This part joins a ball nut to a hollow rod and slides in a 63 mm barrel bore. Datum: the nut flange's seat, heights positive toward the rod; angles from +x.

- Nut: flange 48 x 10 mm below the datum, body 28 x 32 mm above it. Six M5 on a 38 mm circle, at −22.5°, −67.5°, −112.5° and opposite. Grease nipple at −90°, height −5. Screw 16 mm.
- Rod: shoulder at +36; socket with pilot 25 x 3.5 mm, then M24 x 1.5 to 17 mm deep. Tightened to 70 N m.
- Two guide blocks, 28 x 10 mm, seated at 26.5 mm radius at 0° and 180°, M3 each.
- Two slit wear rings, 62.8 x 59.8 x 4 mm.
- Magnet, 61 x 55 x 4 mm, in two halves.
- Buffers meet it at −13 and +29.
- Air must leave the rod.
- Thrust 2,000 N, 6,800 N at peak. 500 a year.

Nut seat and rod thread have to be coaxial, and nearly everything else is round, so the piston is turned from 6061-T6 bar in two chuckings. Pockets, flats and notch are milled, and the nut's holes are tapped in a jig.

It is 62 mm across, 0.5 mm clear of the bore, which only the wear rings touch. These sit near the ends, 34.8 mm apart, to resist tilting. A skirt bored to 49 mm surrounds the nut's flange and meets the rear buffer, with a 9 mm notch for the nipple. The magnet's groove crosses the pockets for the guide blocks, so each half lies between them.

The rod screws onto a 16 mm plug. Its thinnest section, 21.8 mm outside and 17 mm inside, has 146 mm², which gives 47 MPa at 6,800 N before the tightening load. Flats 36 mm apart hold the piston against the 70 N m. A 3 mm hole lets air out of the rod.

The model, in CadQuery:

```python
"""Piston. z = 0 is the skirt's end, 13 below the nut flange's seat; the rod is upward."""

import math
import cadquery as cq

SLIP = 0.04  # off a spigot that is pushed in by hand
LEAD_IN = 0.5
TAP_DRILL = {2: 1.6, 3: 2.5, 4: 3.3, 5: 4.2, 8: 6.8}
PITCH = {2: 0.4, 3: 0.5, 4: 0.7, 5: 0.8, 8: 1.25}
DRILL_POINT = 140
PISTON_JOINT = 24
JOINT_L = 16
JOINT_PILOT, JOINT_PILOT_L = 1, 3  # over the thread's diameter; length
JOINT_NECK, JOINT_RELIEF = 2.2, 3  # under the thread's diameter; length
NUT_D = 28
NUT_FLANGE_T = 10
NUT_CIRCLE = 38
NUT_TURN = -67.5  # the middle one of three holes; the nut's nipple lies at -90, between two of them
NUT_HOLES = [NUT_TURN + side + step for side in (0, 180) for step in (-45, 0, 45)]
PISTON_D, PISTON_L = 62, 42
SKIRT_BORE, SKIRT_DEPTH = 49, 13
NOSE_D, NOSE_TOP, NOSE_AF = 40, 49, 36  # the flats hold it while the rod is tightened
NUT_ROOM_TOP, PISTON_HOLE = 45.5, 17
NUT_SEAT_D = NUT_D + 0.05
NUT_TAP = 12
RING_OD = 62.8
RING_T = 1.5
RING_W = 4
RING_Z = (1.5, 36.3)
RING_ID = RING_OD - 2 * RING_T
MAGNET_ID = 55
MAGNET_W = 4
MAGNET_Z = 26
GROOVE_PLAY = 0.2
NIPPLE_WAY, NIPPLE_Z = 9, SKIRT_DEPTH - NUT_FLANGE_T / 2  # notch in the skirt
VENT_D, VENT_DEPTH = 3, 8  # lets the air in the rod out into the barrel
GUIDE_L, GUIDE_W, GUIDE_H, GUIDE_R, GUIDE_Z, GUIDE_FLOOR, GUIDE_PLAY = 28, 10, 6.8, 2, PISTON_L / 2, 26.5, 0.06
GUIDE_TAP = 7.5


def polar(radius, angle):
    return radius * math.cos(math.radians(angle)), radius * math.sin(math.radians(angle))


def half_section(*points):
    """Half the section of a round piece, from (diameter, z) points."""
    return cq.Workplane("XZ").polyline([(d / 2, z) for d, z in points]).close()


def ring_section(bore, outside, z, height):
    return half_section((bore, z), (outside, z), (outside, z + height), (bore, z + height))


def blind_section(d, depth, thread=None, tapped=0):
    """Half the section of a drilled hole that goes down from z = 0, tapped at its mouth if a thread is given."""
    point = d / 2 / math.tan(math.radians(DRILL_POINT / 2))
    mouth = [(thread, 0), (thread, -tapped), (d, -tapped)] if thread else [(d, 0)]
    return half_section((0, 0), *mouth, (d, -depth), (0, -depth - point))


def drilled(thread, tapped):
    """Depth of the tap drill's full diameter."""
    return tapped + 3 * PITCH[thread]


def hole_tool(d, depth, thread=None, tapped=0):
    return blind_section(d, depth, thread, tapped).revolve(360, (0, 0, 0), (0, 1, 0))


def tap_tool(thread, tapped):
    return hole_tool(TAP_DRILL[thread], drilled(thread, tapped), thread, tapped)


def joint_points(d, z, way):
    """The outside of a plug for the rod tube: pilot, relief and fine thread of diameter d."""
    pilot, root, neck = d + JOINT_PILOT - SLIP, d - JOINT_NECK, JOINT_PILOT_L + JOINT_RELIEF
    steps = [(pilot, 0), (pilot, JOINT_PILOT_L), (root, JOINT_PILOT_L), (root, neck), (d, neck), (d, JOINT_L - 1), (d - 2, JOINT_L)]
    return [(across, z + way * h) for across, h in steps]


PISTON_GROOVES = [(RING_ID, z, RING_W + GROOVE_PLAY) for z in RING_Z] + [(MAGNET_ID, MAGNET_Z, MAGNET_W + GROOVE_PLAY)]


def piston_bore_points():
    return [(SKIRT_BORE + 2 * LEAD_IN, 0), (SKIRT_BORE, LEAD_IN), (SKIRT_BORE, SKIRT_DEPTH), (NUT_SEAT_D + 2 * LEAD_IN, SKIRT_DEPTH),
            (NUT_SEAT_D, SKIRT_DEPTH + LEAD_IN), (NUT_SEAT_D, NUT_ROOM_TOP), (PISTON_HOLE, NUT_ROOM_TOP)]


piston = half_section(
    (PISTON_D - 2 * LEAD_IN, 0), (PISTON_D, LEAD_IN), (PISTON_D, PISTON_L - LEAD_IN), (PISTON_D - 2 * LEAD_IN, PISTON_L),
    (NOSE_D, PISTON_L), (NOSE_D, NOSE_TOP - LEAD_IN), (NOSE_D - 2 * LEAD_IN, NOSE_TOP), *joint_points(PISTON_JOINT, NOSE_TOP, 1),
    (PISTON_HOLE, NOSE_TOP + JOINT_L), *reversed(piston_bore_points()),
).revolve(360, (0, 0, 0), (0, 1, 0))

for root, z, width in PISTON_GROOVES:
    piston = piston.cut(ring_section(root, PISTON_D, z, width).revolve(360, (0, 0, 0), (0, 1, 0)))

nut_tool = tap_tool(5, NUT_TAP).rotate((0, 0, 0), (1, 0, 0), 180)
for a in NUT_HOLES:
    piston = piston.cut(nut_tool.translate((*polar(NUT_CIRCLE / 2, a), SKIRT_DEPTH)))

for side in (1, -1):
    floor = cq.Plane(origin=(side * GUIDE_FLOOR, 0, GUIDE_Z), xDir=(0, 0, 1), normal=(side, 0, 0))
    pocket = (
        cq.Workplane(floor)
        .rect(GUIDE_L + GUIDE_PLAY, GUIDE_W + GUIDE_PLAY)
        .extrude(GUIDE_H)
        .edges("|X")
        .fillet(GUIDE_R)
    )
    piston = piston.cut(pocket).cut(tap_tool(3, GUIDE_TAP).val().moved(cq.Location(floor)))

flats = (
    cq.Workplane("XY", origin=(0, 0, PISTON_L))
    .rarray(NOSE_AF + NOSE_D, 1, 2, 1)
    .rect(NOSE_D, NOSE_D)
    .extrude(NOSE_TOP - PISTON_L)
)
piston = piston.cut(flats)

notch = (
    cq.Workplane("XZ", origin=(0, -PISTON_D / 2, 0))
    .slot2D(2 * NIPPLE_Z + NIPPLE_WAY, NIPPLE_WAY, 90)
    .extrude(-PISTON_D / 4)
)
piston = piston.cut(notch)

vent = hole_tool(VENT_D, VENT_DEPTH).rotate((0, 0, 0), (1, 0, 0), -90).translate((0, NOSE_D / 2, NUT_ROOM_TOP))
piston = piston.cut(vent)

result = piston
```
